We need the flat top of a turning fixture, to carry two jobs side by side. Coordinates are in mm from the turn axis.

It lies on three level rails of mild steel, 120 mm wide, in a frame turned by -27 degrees. One runs along y = -145 from x = -600 to 360; two run along x = 5 and x = -295 from y = -85 to 525.

On top go two welded risers, covering x from -265 to 215 and y from -290 to 110, which carry up to 500 kg on a work plate that is screwed on before the chamber and covers x from -255 to 205 and y from -330 to 150. A vacuum chamber of about 120 kg, its centre of gravity about 465 mm above your part, bolts down with M8 screws at (-420, 265), (100, 265), (100, 415) and (-420, 415), reaching 8 mm in.

Four M16 bolts hold the fixture from below this level, at (-292, -132), (-83, 267), (65, -314) and (268, 295). They must be tightened with your part in place. Everything tilts to 90 degrees and must stay within 725 mm of the axis.

I use one laser-cut plate of S235, 12 mm thick, welded to the rails. The thickness comes from the chamber's screws: they bite 8 mm, and threads cut right through the plate, before it is welded on, hold them without nuts. The screw at (100, 265) stands over a rail, where a nut has no room. With the chamber on its side, 120 kg at 465 mm, or about 550 N m, acts across 150 mm of screw spacing, or 1.8 kN on each of two M8.

The outline wraps both jobs. Its front edge lies flush with the risers' ends at y = -290, and it reaches y = 515 behind the chamber. The farthest corner is under 690 mm from the axis, inside the swing limit.

Two of the M16 bolts fall just outside the outline and can be reached from above, the one at (65, -314) only before the work plate goes on. The other two lie under the plate, so each gets a 32 mm hole for the key. They are tightened before the chamber goes on. All corners have a 15 mm radius.

The model, in CadQuery:

```python
"""Fixture deck."""

import cadquery as cq

COLUMN_T = 12
FIXTURE_ANGLE = -27
CHAMBER_W = 480
CHAMBER_D = 330
CHAMBER_AT = (-160, 340)


def corners(w, h, about=(0, 0)):
    return [(about[0] + i * w / 2, about[1] + j * h / 2) for i, j in ((-1, -1), (1, -1), (1, 1), (-1, 1))]


FIXTURE_BOLTS = [(-200, -250), (200, -250), (105, 385), (-195, 200)]
CHAMBER_BOLTS = corners(CHAMBER_W + 40, CHAMBER_D - 180, CHAMBER_AT)

# Cut from sheet, underside at z = 0.
plate = (
    cq.Workplane("XY")
    .polyline([(-330, -290), (250, -290), (250, 330), (145, 515), (-455, 515), (-455, 140)])
    .close()
    .extrude(COLUMN_T)
    .edges("|Z")
    .fillet(15)
)

access = (  # for the key
    cq.Workplane("XY")
    .transformed(rotate=(0, 0, FIXTURE_ANGLE))
    .pushPoints(FIXTURE_BOLTS[::3])
    .circle(32 / 2)
    .extrude(COLUMN_T)
)

# Threads at their major diameter
tapped = cq.Workplane("XY").pushPoints(CHAMBER_BOLTS).circle(8 / 2).extrude(COLUMN_T)

result = plate.cut(access).cut(tapped)
```
